- Ties the two columns of a robot's mast together. Six of the seven in a robot also carry a tote tray.
- Datum: the beam's middle, between the columns.
- The columns' inner faces are 680 apart. At each end two M8 screws, 15 above and 15 below the middle, come through the column's wall and reach 20 past it.
- The tray's underside lies 30 above the middle.
- Rear face: two tray brackets, each with two M6 screws, 15 above and below the middle and 136 to each side.
- Front face: a support under the tray's mouth, M6, 15 above the middle and 211 to each side. It is set by hand against the tray.
- Load: a 30 kg tote whose middle is 164 behind the beam's.
- 7,000 a year.

The tote hangs behind the beam, so the beam is twisted as well as bent: 295 N x 164 mm = 48 N m. Each end passes on half. Its two screws are 30 apart, so each takes about 800 N, which is little for M8.

A slotted 6063 profile, 30 x 60, suits this well. It stands upright, so its 60 side resists the tray's weight. Each long side has two slots 30 apart, where the M6 fixings belong. Slot nuts slide, so bracket and mouth support are set on assembly without a drilled pattern. A welded steel tube would need threaded inserts and paint.

The profile already has two 6.8 cores, 30 apart. I saw it to 680, tap M8 24 deep into both cores at each end, and anodise it. All seven beams are alike, so one saw stop serves the whole mast.

CAD program (CadQuery, mm):

```python
"""Cross beam."""

import cadquery as cq

COLUMN_Y = (340, 420)
BEAM_W = 30
BEAM_H = 60
BEAM_SLOT_Z = (-BEAM_H / 4, BEAM_H / 4)

length = 2 * COLUMN_Y[0]
bores = [(0, z) for z in BEAM_SLOT_Z]

# Aluminium profile 30 x 60, slot 8.
half = [(4.1, 1), (4.1, -2.2), (8.2, -2.2), (8.2, -5), (4.2, -9)]
slot = (
    cq.Workplane("XZ")
    .polyline(half + [(-u, v) for u, v in reversed(half)])
    .close()
    .extrude(length / 2, both=True)
)
core = cq.Workplane("XY").box(24, length, 9).edges("|Y").fillet(2)

beam = cq.Workplane("XY").box(BEAM_W, length, BEAM_H).edges("|Y").fillet(2).cut(core)
for s in (1, -1):
    side_slot = slot.rotate((0, 0, 0), (0, 1, 0), 90 * s)
    for z in BEAM_SLOT_Z:
        beam = beam.cut(side_slot.translate((s * BEAM_W / 2, 0, z)))
    end_slot = slot.rotate((0, 0, 0), (0, 1, 0), 90 - 90 * s)
    beam = beam.cut(end_slot.translate((0, 0, s * BEAM_H / 2)))
beam = beam.cut(
    cq.Workplane("XZ").pushPoints(bores).circle(6.8 / 2).extrude(length / 2, both=True)
)

for end in ("<Y", ">Y"):
    beam = (
        beam.faces(end)
        .workplane(centerOption="CenterOfBoundBox")
        .pushPoints(bores)
        .hole(8, 24)
    )

result = beam
```
